This gripper housing doubles as an 8 bar air cylinder, 500 a year; with heights from the mounting face, jaw blocks 17.40 mm wide slide radially at 60°, 180° and 300° on floors at 30.23 mm, under a cover at 42.93 mm. An 8.1 mm thick, 50.8 mm piston rises 7.25 mm from 7.3 mm, until its hub stops at 23.5 mm; its sealed 12.7 mm rod ends in a 27.92 mm guided head, whose 10.5 mm arms reach 18.8 mm out, landing at 28.3 mm; a 51.62 mm cap and VH-200 ring close the base. A 60.33 mm circle takes 1/4-20 mounting screws (0°, 120°, 240°), 3/16 in dowels (150°, 330°), #5-40 air ports (195°, 225°) and #6-32 cover screws 30° beside each jaw; hoses use #10-32 fittings, 4 mm switches sense the piston, sprung posts stand at 20.6 mm radius between jaws, and fingers close to 35.81 mm radius.

Cylinder, jaw guides and mounting share one piece of 6061-T6, turned from bar and then milled from both ends and the side. Hard anodising gives the bore and channels a wearing surface.

The outside is 69.85 mm across. That stays inside the closed fingers and leaves 1.6 mm outside the mounting threads. The channels are 17.46 mm wide; anodising takes 0.025 mm of the 0.06 mm clearance.

A 4.8 mm wall between 23.5 and 28.3 mm holds the rod seal and stops the piston both ways. Recesses 12 mm wide in the channel floors clear the head's arms.

The raised piston's top reaches 22.7 mm, so the upper air passage opens into a scallop from 18.5 to 23.3 mm that leads air over it. The ring groove is only 0.5 mm deep, which leaves 0.6 mm to the mounting threads.

The model, in CadQuery:

```python
"""Body."""

from math import cos, radians, sin, tan
import cadquery as cq

INCH = 25.4
UNC_5 = (0.125 * INCH, INCH / 40, 2.6)
UNC_6 = (0.138 * INCH, INCH / 32, 2.7)
UNF_10 = (0.190 * INCH, INCH / 32, 4.05)
UNC_QUARTER = (0.250 * INCH, INCH / 20, 5.1)
TAP_ROOM = 1.7  # pitches of drilled hole under a blind thread
TAP_LEAD = 1.5  # pitches at the end of a blind thread that the tap leaves unfinished
REAM_STOCK = 0.2  # on the diameter
REAM_ROOM = 0.6  # of drilled hole under a reamed one
DRILL_POINT = 140
SLIP_FIT = 0.001 * INCH  # a dowel hole over its nominal size; ASME B18.8.2 pins are up to 0.0003 inch over theirs
LEAD_IN = 0.3
HOLE_LEAD = 0.2  # countersinks of the dowel holes and side ports
SEAL_LEAD = 30  # degrees, on the steps that squeeze a seal as it goes in
BODY_D = 2.75 * INCH
HEIGHT = 1.815 * INCH
JAW_1 = 180
JAW_ANGLES = [JAW_1 + 120 * k for k in range(3)]
BOLT_ANGLES = [a + 60 for a in JAW_ANGLES]
BOLT_CIRCLE_R = 2.375 * INCH / 2
JAW_H = 5 / 8 * INCH
CHANNEL_W = 11 / 16 * INCH
CHANNEL_DEPTH = INCH / 2
FLOOR_Z = HEIGHT - JAW_H
BODY_H = FLOOR_Z + CHANNEL_DEPTH
FOOT_CHAMFER, SEAM_CHAMFER = 0.4, 0.2
POCKET_W = 11 / 32 * INCH  # takes the head of a #10 socket cap screw
POCKET_Z = INCH
MOUNT_DEPTH = 5 / 8 * INCH  # 1/4-20 UNC threads for the robot's adapter plate
BASE_DOWEL_D, BASE_DOWEL_DEPTH = 3 / 16 * INCH + SLIP_FIT, 3 / 8 * INCH  # slip fit for 3/16 dowel pins
BASE_DOWEL_ANGLES = [JAW_1 - 30, JAW_1 + 150]
PORTS = {"open": (JAW_1 + 15, 0.225 * INCH), "close": (JAW_1 + 45, 0.685 * INCH)}  # #10-32 UNF: angle, height
SPOT_D, SPOT_DEPTH = 3 / 8 * INCH, 0.5
STUD_L = 4  # of a #10-32 or M5 fitting with a face gasket, as in ISO 16030
PORT_DEPTH = round(STUD_L + TAP_LEAD * UNF_10[1], 1)
AIR_WAY_D, AIR_WAY_L = 1.6, 10.5
AIR_WAYS = {"open": (0, 5), "close": (1, 19)}
AUX_DEPTHS = {"open": 3.8, "close": 3 / 16 * INCH}  # the first is shorter, so that its plug stops under the side port's fitting
SENSOR_ANGLES = [JAW_1 - 60 + side * 16 for side in (-1, 1)]
SENSOR_MOUTH_W, SENSOR_W = 5.3, INCH / 4  # T-slots: the optional 4 mm switches drop in at the mouth, lead toward the jaws
SENSOR_FLOOR_R, SENSOR_T = 27.5, 3.5
SENSOR_END_Z = 38  # centre of the round end, which is open to its full width for a switch's clamp
SCREW_ANGLES = [a + side * 30 for a in JAW_ANGLES for side in (-1, 1)]
SCREW_THREAD_DEPTH = 8
POST_R = 13 / 16 * INCH
SPRING_POCKET_D, SPRING_POCKET_DEPTH = 8, 16  # for the springs of the posts between the jaws
BORE_D = 2 * INCH
ROOF_Z = 23.5
MOUTH_D = 52.4
COUNTERBORE_D, STOP_Z = 51.7, 3.35  # takes the cap's flange, and ends in the cone that stops it
SEAT_D, SEAT_Z = 51.35, 7.5  # seats the cap's seal; the opening air enters here, where the piston's seal passes free
RING_Z = 1.1
RING_GROOVE_D, RING_GROOVE_W = 52.7, 1  # for a light 2 inch spiral ring, VH-200; in the counterbore it is 0.5 deep
RING_GROOVE_LEAD = 0.2  # the cap's seal passes this edge
BYPASS_Z, BYPASS_H = 18.5, 3 / 16 * INCH  # a scallop above the seal's travel leads the closing air past the wear band
BYPASS_D, BYPASS_DEPTH = INCH / 2, 1
GUIDE_D, GUIDE_LEAD = 28, 0.5  # three pads of this bore stand between the channels and guide the wedge's head
CHAMBER_Z = 28.3  # the closed wedge lands here
RECESS_W, RECESS_L, RECESS_CORNER = 12, 20, 3.2  # grease wells that the wedge's arms dip into
ROD_HOLE_D = 12.9  # clear of the rod, which only seals here
GLAND_W = 2.3
ROD_GLAND_D = 15.65
ROD_SEAL_Z = (ROOF_Z + CHAMBER_Z) / 2


def polar(r, angle, z=0):
    return (r * cos(radians(angle)), r * sin(radians(angle)), z)


def radial(angle, r=0, z=0):
    """A plane across the radius at that angle: x runs round the body, y up, and the normal points out."""
    return cq.Plane(polar(r, angle, z), polar(1, angle + 90), polar(1, angle))


def lead_length(step):
    """The length of a seal's lead-in over that step in radius."""
    return step / tan(radians(SEAL_LEAD))


def tap_drill_depth(thread, depth):
    return depth + TAP_ROOM * thread[1]


def point_length(d):
    return d / 2 / tan(radians(DRILL_POINT / 2))


def blind_hole(steps, lead=0):
    """The room of a stepped hole under z = 0: (diameter, depth) for each step, then the drill's point."""
    outline, z = [(0, 0)], 0
    for d, depth in steps:
        outline += [(d / 2 + lead, 0), (d / 2, -lead)] if lead and not z else [(d / 2, z)]
        z = -depth
        outline.append((d / 2, z))
    outline.append((0, z - point_length(steps[-1][0])))
    return cq.Workplane("XZ").polyline(outline).close().revolve(360, (0, 0, 0), (0, 1, 0)).val()


def tapped_hole(thread, depth, lead=0):
    return blind_hole([(thread[0], depth), (thread[2], tap_drill_depth(thread, depth))], lead)


def dowel_hole(d, depth):
    return blind_hole([(d, depth), (reamer_drill(d), depth + REAM_ROOM)], HOLE_LEAD)


def reamer_drill(d):
    return round((d - REAM_STOCK) * 20) / 20


def under_base(angles):
    """Places on the bolt circle, looking down out of the base."""
    return [cq.Plane(polar(BOLT_CIRCLE_R, a), (1, 0, 0), (0, 0, -1)) for a in angles]


def air_way(port):
    """Where that port's drilling to the bore starts on the spot face, looking back along the drill."""
    (angle, z), (drop, rise) = PORTS[port], AIR_WAYS[port]
    return cq.Plane(
        polar(BODY_D / 2 - SPOT_DEPTH, angle, z - drop),
        polar(1, angle + 90),
        polar(cos(radians(rise)), angle, -sin(radians(rise))),
    )


r, bore, seat, counterbore = BODY_D / 2, BORE_D / 2, SEAT_D / 2, COUNTERBORE_D / 2
guide, rod, channel = GUIDE_D / 2, ROD_HOLE_D / 2, CHANNEL_W / 2
groove_top = RING_Z + RING_GROOVE_W
body = (
    cq.Workplane("XZ")
    .polyline([
        (MOUTH_D / 2, 0), (r - FOOT_CHAMFER, 0), (r, FOOT_CHAMFER), (r, BODY_H - SEAM_CHAMFER), (r - SEAM_CHAMFER, BODY_H),
        (guide + GUIDE_LEAD, BODY_H), (guide, BODY_H - GUIDE_LEAD), (guide, CHAMBER_Z),
        (rod + LEAD_IN, CHAMBER_Z), (rod, CHAMBER_Z - LEAD_IN), (rod, ROOF_Z + LEAD_IN), (rod + LEAD_IN, ROOF_Z),
        (bore, ROOF_Z), (bore, SEAT_Z + lead_length(seat - bore)), (seat, SEAT_Z),
        (seat, STOP_Z + lead_length(counterbore - seat)), (counterbore, STOP_Z),
        (counterbore, groove_top + lead_length(RING_GROOVE_LEAD)), (counterbore + RING_GROOVE_LEAD, groove_top),
        (RING_GROOVE_D / 2, groove_top), (RING_GROOVE_D / 2, RING_Z), (counterbore, RING_Z),
        (counterbore, lead_length(MOUTH_D / 2 - counterbore)),
    ])
    .close()
    .revolve(360, (0, 0, 0), (0, 1, 0))
)

# Gland for the rod seal
body = body.cut(
    cq.Workplane("XY", origin=(0, 0, ROD_SEAL_Z)).circle(ROD_GLAND_D / 2).extrude(GLAND_W / 2, both=True)
)

# Jaw channels with a lead-in along their edges, and the recess in their floors for the wedge's arms
recess = (
    cq.Workplane("XY", origin=(0, 0, CHAMBER_Z))
    .box(RECESS_L, RECESS_W, FLOOR_Z - CHAMBER_Z, centered=(False, True, False))
    .edges("|Z")
    .fillet(RECESS_CORNER)
)
for angle in JAW_ANGLES:
    body = body.cut(
        cq.Workplane(radial(angle))
        .polyline([
            (-channel, FLOOR_Z), (channel, FLOOR_Z), (channel, BODY_H - LEAD_IN), (channel + LEAD_IN, BODY_H),
            (-channel - LEAD_IN, BODY_H), (-channel, BODY_H - LEAD_IN),
        ])
        .close()
        .extrude(r)
    )
    body = body.cut(recess.rotate((0, 0, 0), (0, 0, 1), angle))

# Open bolt pockets over the mounting threads
body = body.cut(
    cq.Workplane("XY", origin=(0, 0, POCKET_Z))
    .polarArray(BOLT_CIRCLE_R + POCKET_W / 2, BOLT_ANGLES[0], 360, 3)
    .slot2D(2 * POCKET_W, POCKET_W)
    .extrude(BODY_H - POCKET_Z)
)
mount_hole = blind_hole([(UNC_QUARTER[0], MOUNT_DEPTH), (UNC_QUARTER[2], POCKET_Z + 1)])
for place in under_base(BOLT_ANGLES):
    body = body.cut(mount_hole.moved(place.location))
base_dowel_hole = dowel_hole(BASE_DOWEL_D, BASE_DOWEL_DEPTH)
for place in under_base(BASE_DOWEL_ANGLES):
    body = body.cut(base_dowel_hole.moved(place.location))

# Threads for the top plate, and spring pockets under its three post holes
screw_hole = tapped_hole(UNC_6, SCREW_THREAD_DEPTH)
for angle in SCREW_ANGLES:
    body = body.cut(screw_hole.translate(cq.Vector(*polar(BOLT_CIRCLE_R, angle, BODY_H))))
spring_pocket = blind_hole([(SPRING_POCKET_D, SPRING_POCKET_DEPTH)])
for angle in BOLT_ANGLES:
    body = body.cut(spring_pocket.translate(cq.Vector(*polar(POST_R, angle, BODY_H))))

# Air: each side port goes on into the bore, and is met from below by its auxiliary port
for port, (angle, z) in PORTS.items():
    spot = radial(angle, r - SPOT_DEPTH, z)
    body = body.cut(cq.Workplane(spot).circle(SPOT_D / 2).extrude(SPOT_DEPTH))
    body = body.cut(tapped_hole(UNF_10, PORT_DEPTH, HOLE_LEAD).moved(spot.location))
    body = body.cut(cq.Workplane(air_way(port)).circle(AIR_WAY_D / 2).extrude(-AIR_WAY_L))
    for place in under_base([angle]):
        body = body.cut(tapped_hole(UNC_5, AUX_DEPTHS[port]).moved(place.location))
        body = body.cut(cq.Workplane(place).circle(AIR_WAY_D / 2).extrude(-z))
body = body.cut(
    cq.Workplane("XY", origin=polar(bore + BYPASS_DEPTH - BYPASS_D / 2, PORTS["close"][0], BYPASS_Z))
    .circle(BYPASS_D / 2)
    .extrude(BYPASS_H)
)

# Sensor slots, from the base to just under the top plate
for angle in SENSOR_ANGLES:
    for width, depth in ((SENSOR_W, SENSOR_T), (SENSOR_MOUTH_W, r - SENSOR_FLOOR_R)):
        body = body.cut(
            cq.Workplane(radial(angle, SENSOR_FLOOR_R)).slot2D(2 * SENSOR_END_Z + width, width, 90).extrude(depth)
        )
    body = body.cut(
        cq.Workplane(radial(angle, SENSOR_FLOOR_R + SENSOR_T, SENSOR_END_Z))
        .circle(SENSOR_W / 2)
        .extrude(r - SENSOR_FLOOR_R)
    )

result = body
```
